Design the post that spaces the two body plates of a small drone and holds its thin plastic cover.

- The plates' inner faces are 34.5 mm apart. Each has one 3.2 mm hole for the post, on a common vertical line.
- The cover's inner face leans inward 3 degrees. It is 8.4 mm outside that line at the lower plate and 6.6 mm outside it at the upper.
- An M3 screw comes through the cover, square to its face, 18 mm above the lower plate.
- The lower plate is 2 mm thick and has a notch 7.2 mm wide, open to its edge, starting 3.2 mm outside that line.
- The post must not turn when the cover's screw is driven.
- Loads are light: the cover's air load and handling. Outdoor use.
- 1,800 a year.

The post needs three threads and one leaning face, all in a single side view. So I profile it from 6061-T6 plate, face it to 7 mm thick and tap the holes in a jig.

Its outer face leans 3 degrees with the cover, which then lies flat on it and is not bent by its screw. The ends have M3 threads 7 mm deep. The side thread is 6.5 mm deep and enters at 18 mm height, between the two end holes, so the three never meet.

One screw at each end would let the post turn. A toe at the foot drops 1.8 mm into the lower plate's notch, with 0.1 mm a side, and keeps the leaning face square to the cover. At 1.8 mm it stays within the 2 mm plate. The back stands 3.6 mm behind the end holes' centreline, which leaves 2.1 mm of metal behind the thread.

CAD program (CadQuery, mm):

```python
"""Canopy post."""

import math
import cadquery as cq

FOLD_Z = 468
PITCH = {3: 0.5, 4: 0.7, 5: 0.8}
BRACKET_FOOT = -6
BRACKET_TOP = 28.5
FRAME_THREAD = 7
DECK_Z, ROOF_Z = FOLD_Z + BRACKET_FOOT, FOLD_Z + BRACKET_TOP  # inner faces of the centre plates
CANOPY_Z = 459.5
CANOPY_WALL = 1.05
CANOPY_DRAFT = 3
CANOPY_SCREW_Z = 20.5
POST_W, POST_BACK, POST_SCREW, POST_THREAD = 7, 13.2, 9.6, 6.5  # from the canopy's rim inward
POST_TOE = (4.4, 1.8)
TOE_RADIUS = 1.6


def sin(angle):
    return math.sin(math.radians(angle))


def cos(angle):
    return math.cos(math.radians(angle))


def tan(angle):
    return math.tan(math.radians(angle))


def tapped(size, depth):
    """A blind tapped hole below z = 0, with its drilled run-out."""
    core, end = (size - PITCH[size]) / 2, -depth - 2 * PITCH[size]
    return (
        cq.Workplane("XZ")
        .polyline([(0, 0), (size / 2, 0), (size / 2, -depth), (core, -depth), (core, end), (0, end - core * tan(20))])
        .close()
        .revolve(360, (0, 0), (0, 1))
    )


def post_side():
    """x from the canopy's rim, z from the lower plate."""
    face = lambda z: -CANOPY_WALL - (DECK_Z - CANOPY_Z + z) * tan(CANOPY_DRAFT)
    toe, drop = POST_TOE
    height = ROOF_Z - DECK_Z
    return (
        cq.Workplane("XZ")
        .moveTo(-POST_BACK, 0)
        .lineTo(-toe - TOE_RADIUS, 0)
        .tangentArcPoint((-toe, -TOE_RADIUS), relative=False)
        .lineTo(-toe, -drop)
        .lineTo(face(-drop), -drop)
        .lineTo(face(height), height)
        .lineTo(-POST_BACK, height)
        .close()
    )


def post_holes():
    wall = cq.Plane(
        origin=(
            -CANOPY_SCREW_Z * tan(CANOPY_DRAFT) - CANOPY_WALL * cos(CANOPY_DRAFT) ** 2,
            0,
            CANOPY_Z - DECK_Z + CANOPY_SCREW_Z - CANOPY_WALL * cos(CANOPY_DRAFT) * sin(CANOPY_DRAFT),
        ),
        xDir=(0, 1, 0),
        normal=(cos(CANOPY_DRAFT), 0, sin(CANOPY_DRAFT)),
    )
    foot = cq.Plane(origin=(-POST_SCREW, 0, 0), xDir=(1, 0, 0), normal=(0, 0, -1))
    top = cq.Plane(origin=(-POST_SCREW, 0, ROOF_Z - DECK_Z), xDir=(1, 0, 0), normal=(0, 0, 1))
    return [(foot, FRAME_THREAD), (top, FRAME_THREAD), (wall, POST_THREAD)]


post = post_side().extrude(POST_W / 2, both=True)
for place, depth in post_holes():
    post = post.cut(cq.Workplane(obj=tapped(3, depth).val().moved(cq.Location(place))))

result = post
```
